- Closes the front of a two-finger gripper, to keep dirt out of its greased mechanism. Distances in mm from the gripper's axis.
- Recess in the aluminium housing: 54 across, 1.5 deep. Nothing may stand above the front face, as jaws pass over it.
- Two finger stems, 11.96 wide and opposite each other, rise through the front. Their inner ends stand at 15 when closed and move up to 8 outward from there.
- Moving parts come within 0.3 below the recess floor. Among them is a shoulder on each finger, which reaches 12.5 inward from the stem and has the mouth of a greased groove in its top, starting 5.2 from the stem and running inward.
- Two M3 tapped holes in that floor, countersunk to 4 across at 90°, on a 46 circle, at 135° and 315° from one finger.
- No working load; dry indoor air; handled during service.
- Quantity: 1,200 a year.

A flat disc with two notches needs no tooling if it is laser cut. I take 1.5 mm stainless 304, which fills the recess flush and needs no coating, and tumble it to take off the edges.

The disc is 53.4 across, so it has 0.3 mm all round for the laser's tolerance. The notches are 12.8 wide, 0.42 clear of each side of a stem; if the cover sits 0.3 mm to one side, it still doesn't rub. They end 14 from the axis, 1 mm short of the closed fingers, which keeps the opening small while they are closed. With the fingers fully open it is 9 mm long. Their shoulders lie under it all the way, but over about the last 4 mm of travel the mouth of the greased groove shows there too. The cover can't keep dirt out of that, so grit must be kept off the open gripper.

The screw holes are 4.2 mm with 90° countersinks 6.3 across, made in a jig after cutting, so that M3 heads finish flush.

The model, in FreeCAD:

```python
"""Cover."""

import FreeCAD as App
import Part
from FreeCAD import Vector

COVER_D = 53.4  # leaves room in the recess for the laser's tolerance
COVER_T = 1.5
NOTCH_W = 12.8  # clears the stems however the cover sits in its recess
NOTCH_X = 14
NOTCH_R = 0.3
SCREW_PCD = 46
SCREW_ANGLES = (135, 315)
SCREW_HOLE_D = 4.2
SINK_D = 6.3


def around(radius, angles, z=0):
    """Places on a circle, each with its x pointing outward."""
    return [
        App.Placement(Vector(0, 0, 0), App.Rotation(Vector(0, 0, 1), angle))
        * App.Placement(Vector(radius, 0, z), App.Rotation())
        for angle in angles
    ]


blank = Part.makeCylinder(COVER_D / 2, COVER_T)

notch = Part.makeBox(COVER_D, NOTCH_W, COVER_T, Vector(0, -NOTCH_W / 2, 0))
inner_edges = [
    e for e in notch.Edges
    if e.BoundBox.ZLength > COVER_T / 2 and abs(e.CenterOfMass.x) < 0.01
]
notch = notch.makeFillet(NOTCH_R, inner_edges)
notches = [notch.transformed(place.toMatrix()) for place in around(NOTCH_X, (0, 180))]

# 90 degree countersink, its top at z = 0
screw_hole = Part.makeCylinder(SCREW_HOLE_D / 2, SINK_D, Vector(0, 0, -SINK_D))
sink = Part.makeCone(0, SINK_D / 2, SINK_D / 2, Vector(0, 0, -SINK_D / 2))
screw_hole = screw_hole.fuse(sink)
screw_holes = [
    screw_hole.transformed(place.toMatrix())
    for place in around(SCREW_PCD / 2, SCREW_ANGLES, COVER_T)
]

cover = blank
for tool in notches + screw_holes:
    cover = cover.cut(tool)

result = cover.removeSplitter()
Part.show(result)
```
